- The hand lifts this handle out of a pocket by 90 degrees, then turns a spindle with it. It must stay put both folded and raised.
- Datum: the pivot axis, handle folded.
- Spindle head: 14 mm across, two flats 11 mm apart, cross hole for a 4.9 mm pin. Its top, 6 mm above the pivot, is flat for 6 mm and rolls down at R6 to front and back.
- Round the head: a flat spring-loaded ring, 27 mm outside, 14.3 mm bore. It rests 6 mm below the pivot, pushes up with 62 N plus 23 N per mm, and stops after sinking 1.4 mm.
- Pocket: floor 84 x 65 mm, 12.5 mm below the pivot, its centre 11.7 mm from the pivot toward the grip; walls lean out by 8 degrees. The handle may rise 5.5 mm above the pivot.
- Twist when raised: 8 N m.
- Visible, outdoors, gloved hands.
- Yearly need: 50,000.

A visible, rounded shape in this number suits hot-chamber zinc die casting, buffed and chromed. The sides have 2 degrees of draft from one parting.

The fork does the holding. Its underside and its end are both about 6 mm from the pivot, so either can seat flat on the ring. The corner between them is rounded to R3.5 and pushes the ring down only about 0.9 mm as it rolls over. The opposite corner stays square and would need about 1.8 mm, more than the ring's 1.4 mm, so the handle stops about 23 degrees past upright.

The fork's gap is 11.3 mm for the 11 mm flats. The pin hole, 5 mm, is drilled through both cheeks in one pass to keep it in line.

The crossbar is 82 mm long, about 2 mm short of the pocket's walls at each end. The stem is 9.8 x 7.5 mm; 8 N m twists it to about 65 MPa. A slot in the bar's back cores out the thick place where the stem joins.

CAD program (CadQuery, mm):

```python
"""T-handle."""

import math

import cadquery as cq

PIVOT_Z = -5.5
FORK_W = 23
FORK_GAP = 11.3
FORK_REACH = 6  # from the pivot to the underside and to the end: the two faces that seat on the collar
HEEL_R = 3.5  # rolls over the collar between them
CROTCH_Y = -8.5
SHOULDER_Y = -7.5
NECK_Y = -14
NECK_W = 9.8
BAR_L = 82
BAR_Y = -32.8
BAR_MID = 6.8
BAR_END = 4.6
BAR_CROWN = 0.8
HANDLE_EDGE_R = 1.9
BREAK_R = 0.5
HANDLE_DRAFT = 2
HANDLE_PARTING = 1.5
STEM_T = 7.5
STEM_EDGE_R = 1.5  # on its back
STEM_SCOOP = (-6, -11.5, -26, -29)  # its back rises from the fork, runs level and falls to the bar
BAR_CORE = (24, 2.2, 7)  # a slot in its back where the stem joins it
PIN_HOLE = 5


def both_sides(corners):
    """The whole outline from its right half, as corners (x, y, radius)."""
    return corners + [(-x, y, r) for x, y, r in reversed(corners) if x]


def outline(corners):
    """A closed wire from corners (x, y, radius)."""
    points = [cq.Vector(x, y, 0) for x, y, r in corners]
    face = cq.Face.makeFromWires(cq.Wire.makePolygon(points, close=True))
    for point, (x, y, r) in zip(points, corners):
        if r:
            corner = min(face.Vertices(), key=lambda v: (v.Center() - point).Length)
            face = face.fillet2D(r, [corner])
    return face.outerWire()


def handle_casting():
    top, fork, neck, end = -PIVOT_Z, FORK_W / 2, NECK_W / 2, BAR_L / 2
    plan = outline(both_sides([
        (0, BAR_Y - BAR_MID / 2 - 0.3, 500), (end, BAR_Y - BAR_END / 2, 0), (end, BAR_Y + BAR_END / 2, 0),
        (neck, BAR_Y + BAR_MID / 2, 5), (neck, NECK_Y, 7), (fork, SHOULDER_Y, 0), (fork, FORK_REACH, 0),
        (FORK_GAP / 2, FORK_REACH, 0), (FORK_GAP / 2, CROTCH_Y, 1.8)]))
    crown_r = end**2 / (2 * BAR_CROWN)

    parting = plan.translate(cq.Vector(0, 0, HANDLE_PARTING))
    inset = (FORK_REACH + HANDLE_PARTING) * math.tan(math.radians(HANDLE_DRAFT))
    underside = plan.offset2D(-inset, "intersection")[0].translate(cq.Vector(0, 0, -FORK_REACH))
    handle = (
        cq.Workplane("XY", origin=(0, 0, HANDLE_PARTING))
        .add(parting)
        .toPending()
        .extrude(top - HANDLE_PARTING + 1, taper=HANDLE_DRAFT)
        .union(cq.Workplane(obj=cq.Solid.makeLoft([parting, underside])))
    )
    # the face falls a little toward the bar's ends
    crown = cq.Workplane("XZ", origin=(0, BAR_L, top - crown_r)).circle(crown_r).extrude(2 * BAR_L)
    handle = handle.intersect(crown)

    # stem and crossbar, where the fingers lie
    handle = (
        handle.faces(">Z or <Z")
        .edges()
        .filter(lambda e: e.Center().y < CROTCH_Y - 1 and abs(e.Center().x) < end - 1)
        .fillet(HANDLE_EDGE_R)
    )
    handle = handle.faces("<Z").edges(">Y").fillet(HEEL_R)

    # the stem is thinner than fork and bar
    below, stem = -FORK_REACH - BREAK_R, top - STEM_T
    side = cq.Workplane("YZ", origin=(-end, 0, 0))
    scoop = outline(list(zip(STEM_SCOOP, (below, stem, stem, below), (0, 3, 3, 0))))
    handle = handle.cut(side.add(scoop.moved(side.plane.location)).toPending().extrude(2 * end))
    handle = (
        handle.edges()
        .filter(lambda e: abs(e.Center().z - stem) < 0.01 and e.BoundingBox().ylen > 1)
        .fillet(STEM_EDGE_R)
    )
    handle = (
        handle.edges()
        .filter(lambda e: e.Center().y > CROTCH_Y - 1 and e.BoundingBox().zmin > top - 0.2)
        .fillet(BREAK_R)
    )
    handle = (
        handle.edges()
        .filter(lambda e: abs(e.Center().x) > end - 1 and abs(e.Center().z - HANDLE_PARTING) > 0.1)
        .fillet(BREAK_R)
    )

    core = (
        cq.Workplane("XY", origin=(0, BAR_Y + 0.5, -FORK_REACH))
        .slot2D(*BAR_CORE[:2])
        .extrude(BAR_CORE[2], taper=2.5)
        .faces(">Z")
        .edges()
        .fillet(BREAK_R)
    )
    return handle.cut(core)


casting = handle_casting()
pin = cq.Workplane("YZ", origin=(-FORK_W, 0, 0)).circle(PIN_HOLE / 2).extrude(2 * FORK_W)

result = casting.cut(pin)
```
